- One half of the hollow stalk that holds a spinning-disc spray head under a drone's propeller. The other half meets it in the plane of the two axes below, and its screws bite into this one.
- Datum: lower end of a fixed 20 mm tube, on its axis; z up, x toward the spray head.
- One M4 screw per half enters the tube at z 10.
- Rotating parts come down to z 43.5.
- Spray head axis: x 117, parallel to the tube. A plate 52.8 across, with a funnel lip under it, fills z -185.5 to -181. A 30 x 55 mm motor stands on the plate.
- A fixed 76 mm funnel rim begins at z -188.7.
- A 10 mm hose runs from the tube to the plate at x 96, and a lead to a socket on the motor's side at x 96, z -129.
- Load: 50 N sideways at z -200.
- Chemical spray. 60,000 a year.

The hose, the lead and the motor have to be laid in, so the stalk is split lengthwise and this half is a 2.5 mm shell in glass-filled nylon. It opens flat for assembly and for clearing a blocked hose.

Three ribs grip the tube between z 2 and z 37. A 50 N knock 200 mm below the tube's end is held by the outer ribs, 35 mm apart: the upper one carries 50 × 202 / 35 = 290 N and the lower one 50 × 237 / 35 = 340 N. One M4 screw through a 3 mm seat stops the shell sliding off. With its fellow in the other half it also stops the stalk turning: a knock across it, 117 mm out, twists it by 50 × 0.117 = 5.85 N m. That puts 5.85 / 0.02 = 290 N on each screw and 290 / (4 × 3) = 24 MPa on its seat, which glass-filled nylon bears. The top ends at z 41, which is 2.5 mm under the rotating parts.

Round the spray head the shell becomes a cup of 58 mm. Two ribs leave a 4.7 mm groove that traps the plate and the funnel's lip together, so neither needs screws to the stalk. Plate and lip are 4.5 mm thick, and a casting and two mouldings can be 0.2 mm out together; a groove of 4.5 mm would have no play for that. So the upper rib stands 0.2 mm clear of the plate, and a bead of silicone takes up what play is left. The other half needs the same groove: its designer is asked to put its upper rib 0.2 mm above the plate too.

Seven bosses with 2.4 mm pilots, 7 mm deep, take the tapping screws from the other half. A shallow flute runs down the sloping upper face. It is open at the joint, so the core side of the mould forms it without a slide.

The model, in CadQuery:

```python
"""Stalk back. Here z 0 lies 184 above the tube's lower end."""

import math
import cadquery as cq

DECK_Z = 30
DECK_T = 6
STALK_TUBE = (20, 14, 160)
STALK_D = 31
STALK_WALL = 2.5
STALK_TOP = -143
STALK_KNEE = -252
ATOMIZER_X, ATOMIZER_D, ATOMIZER_TOP, ATOMIZER_BOTTOM = 117, 58, -300, -372
FEED_Z = -368
FEED_T = 3
FEED_R = 21
FUNNEL_WALL = 1.5
FEED_PLAY = 0.2  # what the plate and the funnel's lip can be too thick together
STALK_FLUTE = (14, 86, 7, 1.2)  # down the upper face of the slant: from, to, width, depth
STALK_SCREWS = [(19, -154), (-19, -154), (-19, -250), (34, -312), (ATOMIZER_X + 33, -320), (ATOMIZER_X + 33, -356), (ATOMIZER_X - 33, -361)]
HOSE_D = 10
Y = cq.Vector(0, 1, 0)
Z = cq.Vector(0, 0, 1)


def tan(degrees):
    return math.tan(math.radians(degrees))


def box_corners(x0, x1, y0, y1, r=0):
    return [(x0, y0, r), (x1, y0, r), (x1, y1, r), (x0, y1, r)]


def outline(corners, plane, offset=0, inset=0):
    """A closed wire through corners (x, y) or (x, y, radius), moved inward by inset."""
    points = [cq.Vector(*c[:2]) for c in corners]
    hand = math.copysign(1, sum(a.cross(b).z for a, b in zip(points, points[1:] + points[:1])))
    turns = []
    for corner, before, here, after in zip(corners, points[-1:] + points[:-1], points, points[1:] + points[:1]):
        into, out = (here - before).normalized(), (after - here).normalized()
        here = here + Z.cross(into + out) * (hand * inset / (1 + into.dot(out)))
        r = max(corner[2] - inset * math.copysign(1, hand * into.cross(out).z), 0.2) if len(corner) > 2 and corner[2] else 0
        half = into.getAngle(out) / 2
        if r:
            reach = r * math.tan(half)
            middle = here + (out - into).normalized() * (r * (1 / math.cos(half) - 1))
            turns.append((here - into * reach, middle, here + out * reach))
        else:
            turns.append((here,))
    drawn = cq.Workplane(plane).workplane(offset=offset).moveTo(turns[0][0].x, turns[0][0].y)
    for i, turn in enumerate(turns):
        if i:
            drawn = drawn.lineTo(turn[0].x, turn[0].y)
        if len(turn) == 3:
            drawn = drawn.threePointArc(turn[1], turn[2])
    return drawn.close()


def pad(corners, start, end, draft, plane, inset=0):
    """Extrudes an outline from start to end along the plane's normal; with draft it narrows on the way."""
    foot = outline(corners, plane, start, inset).val()
    top = outline(corners, plane, end, inset + abs(end - start) * tan(draft)).val()
    return cq.Workplane(obj=cq.Solid.makeLoft([foot, top], True))


def turned(profile):
    """Revolves a profile of (radius, z) or (radius, z, fillet) about z."""
    return outline(profile, "YZ").revolve(360, (0, 0, 0), (0, 1, 0))


SHELL_SEAT = (0, -STALK_TUBE[0] / 2, DECK_T - DECK_Z + 10 - STALK_TUBE[2])  # for the screw that holds this half to the tube
SHELL_GRIP = 3
SLANT_TOP = [cq.Vector(17, 0, STALK_KNEE + 28), cq.Vector(ATOMIZER_X + 6, 0, ATOMIZER_TOP - 17)]
SLANT_FACE = cq.Plane(SLANT_TOP[0], SLANT_TOP[1] - SLANT_TOP[0], (SLANT_TOP[1] - SLANT_TOP[0]).cross(Y))


def stalk_body(inset):
    r, cup = STALK_D / 2 - inset, ATOMIZER_D / 2 - inset
    slant = (
        pad(
            [(-17, STALK_KNEE + 28, 9), (-17, STALK_KNEE - 14, 16), (ATOMIZER_X - 16, ATOMIZER_BOTTOM + 9, 9), *((p.x, p.z, 9) for p in reversed(SLANT_TOP))],
            -1, 17 - inset, 3, "XZ", inset,
        )
        .faces("<Y").edges().fillet(7 - inset)
    )
    stalk = turned([(0, STALK_TOP + 0.4 + inset), (r, STALK_TOP + inset), (r, STALK_KNEE + 8), (0, STALK_KNEE + 4)])
    atomizer = turned([(0, ATOMIZER_TOP + 1 - inset), (cup, ATOMIZER_TOP - inset, 10 - inset), (cup, ATOMIZER_BOTTOM - inset), (0, ATOMIZER_BOTTOM - 0.6 - inset)])
    return slant.union(stalk).union(atomizer.translate((ATOMIZER_X, 0, 0)))


def stalk_flute():
    """It lies across the joint, half in each shell."""
    first, last, width, depth = STALK_FLUTE
    flute = pad(box_corners(first, last, -width / 2, width / 2, width / 2 - 0.5), -depth, 0.5, -50, SLANT_FACE)
    top = flute.faces(cq.selectors.DirectionMinMaxSelector(SLANT_FACE.zDir)).val()
    return flute.union(cq.Workplane(obj=cq.Solid.extrudeLinear(top, Z * 200)))


STALK_EAR = 7


def joint_cones(d, draft):
    """A round boss or pilot at each of the joint's screws, d across at the joint."""
    cone = cq.Solid.makeCone(d / 2, d / 2 - STALK_EAR * tan(draft), STALK_EAR)
    return cq.Workplane("XZ").pushPoints(STALK_SCREWS).eachpoint(lambda place: cone.moved(place), True)


def stalk_half():
    """The -y half, without the pilots for the joint's screws; this part is its mirror image."""
    rim = ATOMIZER_D / 2 - 1
    half = stalk_body(0).union(joint_cones(10, 2)).cut(stalk_body(STALK_WALL))

    seat_x, seat_y, seat_z = SHELL_SEAT
    height = SHELL_GRIP + 0.4 + 2.5
    seat_boss = cq.Solid.makeCone(6, 6 - height * tan(1), height, cq.Vector(seat_x, seat_y - SHELL_GRIP - 0.4, seat_z), Y)
    half = half.union(cq.Workplane(obj=seat_boss))

    bore = (
        cq.Workplane("XY", origin=(0, 0, STALK_KNEE + 40))
        .circle(STALK_TUBE[0] / 2)
        .extrude(STALK_TOP - 10 - (STALK_KNEE + 40))
    )
    half = half.cut(bore)

    for z in (STALK_TOP - 4, STALK_TOP - 19, STALK_TOP - 39):  # ribs that steady it on the tube
        half = half.union(turned([(STALK_TUBE[0] / 2, z - 0.9), (STALK_D / 2 - 1, z - 1.3), (STALK_D / 2 - 1, z + 1.3), (STALK_TUBE[0] / 2, z + 0.9)]))
    for z in (FEED_Z - FUNNEL_WALL - 2, FEED_Z + FEED_T + FEED_PLAY):  # the groove for the feed plate and the funnel
        half = half.union(turned(box_corners(rim - 3, rim, z, z + 2)).translate((ATOMIZER_X, 0, 0)))

    hose = cq.Workplane("XY", origin=(ATOMIZER_X - FEED_R, 0, FEED_Z + FEED_T)).circle(HOSE_D / 2).extrude(3)
    screw = (
        turned([(0, -3), (2.25, -3), (2.15, SHELL_GRIP), (4, SHELL_GRIP), (4.1, 9), (0, 9)])
        .rotate((0, 0, 0), (1, 0, 0), 90)
        .translate(SHELL_SEAT)
    )
    other_side = cq.Workplane("XY").box(600, 100, 1000, centered=(True, False, True))
    return half.cut(hose).cut(screw).cut(stalk_flute()).cut(other_side)


back = stalk_half().cut(joint_cones(2.4, 0.5))

result = back.mirror("XZ")
```
